In the top of a fume extractor, one upright wall keeps the blower's air out of the electrics in front. It joins side walls 356 mm apart, the deck (top at z 3) and the roof (underside at z 272), and closes the front of the blower's plenum. Positions are (y, z) in mm from the centreline and the deck's underside.
- Motor driver in front and heat sink behind meet over 112 x 140 at (-98, 128), and pass 80 W, with heat paste on both faces of the wall. M4 screws join them at y -148 and -48, z 73 and 158; two more reach the sink at (-144, 50) and (-52, 50).
- M4 mounts: (-30, 142), (6, 142), (62, 27), (62, 81), (-31, 72), (15, 72).
- M3 board mounts: y 39 and 149, z 104 and 166.
- Cable fittings: M16 at (-148, 20) and (-118, 240); M12 at (155, 220). All three are metal, and earth their cables' screens to the wall.
- M5 hose barb into the plenum: (84, 82).

Electrics go in from the front. 600 a year.

The wall has to be airtight, carry the electrics and let heat through. A flat sheet does all three: 2 mm DC01, 356 x 269 mm, laser cut, welded to its neighbours and powder coated.

No window is cut for the heat sink, since that would need a seal. The steel costs little: 80 x 0.002 / (50 x 0.0157) = 0.2 K. The coat is masked where driver and sink touch, because paint would add resistance there. It is also masked on both faces round the cable fittings, 22 mm across for M16 and 18 mm for M12, because paint would cut the screens off from earth.

The six M4 mounts are 5.4 mm holes for clinch nuts, and the board's four are 4.2 mm holes for pressed standoffs. Both hold without a spanner in the blower bay. The driver's and sink's six holes are plain 4.5 mm, as those screws find their thread in the sink.

Cable fittings get 0.2 mm of play. The hose barb is screwed straight into the sheet: M5 finds 2 / 0.8 = 2.5 turns, enough for a light hose.

The part in build123d (millimetres):

```python
"""Partition, lying flat with its front up: x and y here are the brief's y and z."""

from build123d import *

WALL = 2  # this sheet, the side walls and the roof
DECK = 3
CLEAR = {3: 3.4, 4: 4.5, 5: 5.5, 6: 6.6}  # ISO 273 clearance holes
GLAND_HOLE = {d: d + 0.2 for d in (12, 16, 20)}
CLINCH = {3: (4.2, 6.3, 1.5), 4: (5.4, 7.9, 2)}  # shank, body, height
WIDTH = 360
TOP_H = 274
SIDE = WIDTH / 2
INSIDE = SIDE - WALL
DRIVER_AT = (-98, 128)
DRIVER_SCREWS = [(i * 50, z) for i in (-1, 1) for z in (-55, 30)]
SUPPLY_AT = (-12, 192)
SUPPLY_PLATE_SCREWS = [(-18, -50), (18, -50)]
MAINS_FILTER_AT = (62, 54)
MAINS_FILTER_SCREWS = [(0, -27), (0, 27)]
RAIL_AT = (-8, 72)
RAIL_SCREWS = [(-23, 0), (23, 0)]
BOARD_AT = (94, 135)
BOARD = (120, 72)
BOARD_SCREWS = [(i * (BOARD[0] / 2 - 5), j * (BOARD[1] / 2 - 5)) for i in (-1, 1) for j in (-1, 1)]
FLOW_TAP_AT = (84, 82)
TAP_D = 5
MOTOR_GLAND_AT = (-148, 20)
SIGNAL_GLAND_AT = (155, 220)
HALL_PORT_AT = (-118, 240)
SINK_SCREWS = [(-46, -78), (46, -78)]


def shifted(points, by):
    return [(u + by[0], v + by[1]) for u, v in points]


def span(u0, u1, v0, v1, mode=Mode.ADD):
    """A rectangle in the open sketch, by its edges."""
    with Locations(((u0 + u1) / 2, (v0 + v1) / 2)):
        Rectangle(abs(u1 - u0), abs(v1 - v0), mode=mode)


def circles(points, d, mode=Mode.ADD):
    """A pattern of circles in the open sketch."""
    with Locations(*points):
        Circle(d / 2, mode=mode)


PANEL_SCREWS = shifted(SUPPLY_PLATE_SCREWS, SUPPLY_AT) + shifted(MAINS_FILTER_SCREWS, MAINS_FILTER_AT) + shifted(RAIL_SCREWS, RAIL_AT)

with BuildPart() as partition:
    with BuildSketch():
        span(-INSIDE, INSIDE, DECK, TOP_H - WALL)
        circles(PANEL_SCREWS, CLINCH[4][0], Mode.SUBTRACT)
        circles(shifted(BOARD_SCREWS, BOARD_AT), CLINCH[3][0], Mode.SUBTRACT)
        circles(shifted(DRIVER_SCREWS + SINK_SCREWS, DRIVER_AT), CLEAR[4], Mode.SUBTRACT)
        circles([MOTOR_GLAND_AT, HALL_PORT_AT], GLAND_HOLE[16], Mode.SUBTRACT)
        circles([SIGNAL_GLAND_AT], GLAND_HOLE[12], Mode.SUBTRACT)
        circles([FLOW_TAP_AT], TAP_D, Mode.SUBTRACT)
    extrude(amount=WALL)

result = partition.part
```
